This wheel takes the drive from low in a servo's gear room to a pinion high above it, over a fixed post that stands in the way.

Heights are from the room's floor. The post is 4.8 mm across up to 5.05 mm; a 2.8 mm nub on top of it ends at 5.35 mm and takes the thrust of the wheel's own pinion. A steel pinion drives the wheel: 10 teeth, module 0.3, 25°, shifted outward by 0.15 module, at 7.2 mm centres, with teeth free from 1.8 to 3.9 mm. The ratio is 3.8:1. The wheel must grip its own hardened pinion, of 11 teeth at module 0.3, 20°, shifted outward by 0.4 module, turned down to 3.3 mm from height 5.4 to 6.7.

Keep clear of a wheel below 1.8 mm, another above 7.0 mm, and, from 3.95 mm up, a gear that comes within 4.26 mm of the axis. Stall brings 18 N at the teeth and 0.09 N m. Greased; 20,000 a year.

The post and the two levels call for a bell: teeth at the bottom rim, and the grip on the pinion in a web at the top. Phosphor bronze runs well against a steel pinion that is not surface-hardened. It is turned, broached and hobbed.

The rim has 38 teeth, 1.6 mm wide and shifted inward by 0.15. The bell is 7.2 mm outside and 5.4 mm inside, so it clears the post by 0.3 mm. An 8 mm step stiffens its foot and still passes the neighbouring gear by 0.26 mm.

The top web is 1.3 mm thick. Its star-shaped hole squeezes only the flanks of the pinion's teeth, by 0.015 mm; tips and roots are clear, so pressing does not close the pinion's bore. A chamfer at the top guides the pinion in as it is pressed.

The model, in FreeCAD:

```python
"""Second wheel. Its rim's underside is drawn on z = 0, and runs 2.05 mm above the room's floor.
The levels named _Z count from the servo's underside, 13.5 mm below that floor."""

import math
import FreeCAD as App
import Part
from FreeCAD import Vector


class Gear:
    def __init__(self, module, teeth, shift, angle=20):
        self.module = module
        self.teeth = teeth
        self.shift = shift
        self.angle = angle


CEILING_Z = 22.4
DECK_Z = 13.5
SECOND_WHEEL = Gear(0.3, 38, -0.15, 25)
SECOND_PINION = Gear(0.3, 11, 0.4)
THIRD_PINION = Gear(0.4, 12, 0.35)
BACKLASH = 0.015
STUB_GRIP = 0.015
STUB_CLEAR = 0.1
STUB_CORNER_R = 0.1
STUB_ROOT_CLEAR = {SECOND_PINION: 0.05, THIRD_PINION: 0.2}  # the hole clears its pinion's roots by 0.05, and the bronze yields where it meets their fillets; the other figure is not used here


def pitch_r(gear):
    return gear.module * gear.teeth / 2


def tip_r(gear):
    return pitch_r(gear) + gear.module * (1 + gear.shift)


def root_r(gear):
    return pitch_r(gear) - gear.module * (1.25 - gear.shift)


GEAR_GAP, THRUST_GAP, BUSH_FLANGE_T = 0.25, 0.05, 0.15
FIRST_FACE = 1.6
SECOND_FACE = 1.6
THIRD_FACE = 1.7
FIRST_Z = DECK_Z + BUSH_FLANGE_T + THRUST_GAP
SECOND_Z = FIRST_Z + FIRST_FACE + GEAR_GAP
GEARS_TOP = CEILING_Z - BUSH_FLANGE_T - THRUST_GAP
THIRD_Z = GEARS_TOP - THIRD_FACE
BELL_D, BELL_STEP_D, BELL_STEP_H, BELL_BORE, BELL_WEB = 7.2, 8, 0.6, 5.4, 1.3  # the second wheel covers the post
BELL_H = THIRD_Z - THRUST_GAP - GEAR_GAP - SECOND_Z


def polar(r, degrees):
    return Vector(r * math.cos(math.radians(degrees)), r * math.sin(math.radians(degrees)), 0)


def top_edges(part, z):
    return [e for e in part.Edges if abs(e.CenterOfMass.z - z) < 1e-4]


def half_tooth(gear, r, thinner=BACKLASH):
    """Half of the angle that an involute tooth spans at radius r."""
    alpha = math.radians(gear.angle)
    there = math.acos(min(1, pitch_r(gear) * math.cos(alpha) / r))
    at_pitch = (math.pi / 2 + 2 * gear.shift * math.tan(alpha) - thinner / gear.module) / gear.teeth
    return math.degrees(at_pitch + math.tan(alpha) - alpha - math.tan(there) + there)


def land(r, start, end, flat):
    if flat:
        return Part.LineSegment(polar(r, start), polar(r, end))
    return Part.Arc(polar(r, start), polar(r, (start + end) / 2), polar(r, end))


def toothed(gear, tip=None, root=None, thinner=BACKLASH, flat_lands=False):
    """A gear's outline, with one tooth on +x. A broach has flat lands at its tips and roots."""
    tip, root, step = tip or tip_r(gear), root or root_r(gear), 360 / gear.teeth
    foot = max(root, pitch_r(gear) * math.cos(math.radians(gear.angle)))
    flank = [(r, half_tooth(gear, r, thinner)) for r in (foot, (2 * foot + tip) / 3, tip)]
    at_foot, at_tip = flank[0][1], flank[2][1]
    outline = []
    for k in range(gear.teeth):
        mid = k * step
        if foot > root:
            outline.append(Part.LineSegment(polar(root, mid - at_foot), polar(foot, mid - at_foot)))
        outline.append(Part.Arc(*[polar(r, mid - a) for r, a in flank]))
        outline.append(land(tip, mid - at_tip, mid + at_tip, flat_lands))
        outline.append(Part.Arc(*[polar(r, mid + a) for r, a in reversed(flank)]))
        if foot > root:
            outline.append(Part.LineSegment(polar(foot, mid + at_foot), polar(root, mid + at_foot)))
        outline.append(land(root, mid + at_foot, mid + step - at_foot, flat_lands))
    return Part.Face(Part.Wire([curve.toShape() for curve in outline]))


def corners_at(prism, r):
    """The upright edges of a prism at radius r."""
    return [e for e in prism.Edges if abs(math.hypot(e.CenterOfMass.x, e.CenterOfMass.y) - r) < 1e-4]


def stub_hole(pinion, height):
    """The star-shaped hole that grips the flanks of a pinion's turned-down teeth."""
    outer = pitch_r(pinion) + STUB_CLEAR
    outline = toothed(pinion, outer, root_r(pinion) + STUB_ROOT_CLEAR[pinion], BACKLASH + STUB_GRIP, flat_lands=True)
    star = outline.extrude(Vector(0, 0, height))
    return star.makeFillet(STUB_CORNER_R, corners_at(star, outer))


def star_mouth(pinion):
    """Diameter at which the chamfer of that hole meets the wheel's face."""
    return 2 * pitch_r(pinion)


mouth = star_mouth(SECOND_PINION) / 2
wheel = toothed(SECOND_WHEEL).extrude(Vector(0, 0, SECOND_FACE))
wheel = wheel.fuse(Part.makeCylinder(BELL_STEP_D / 2, SECOND_FACE + BELL_STEP_H))
wheel = wheel.fuse(Part.makeCylinder(BELL_D / 2, BELL_H)).removeSplitter()
wheel = wheel.makeChamfer(0.3, top_edges(wheel, BELL_H))
wheel = wheel.cut(Part.makeCylinder(BELL_BORE / 2, BELL_H - BELL_WEB))
wheel = wheel.cut(stub_hole(SECOND_PINION, BELL_H))
wheel = wheel.cut(Part.makeCone(mouth - 1, mouth, 1, Vector(0, 0, BELL_H - 1)))

result = wheel
Part.show(result)
```
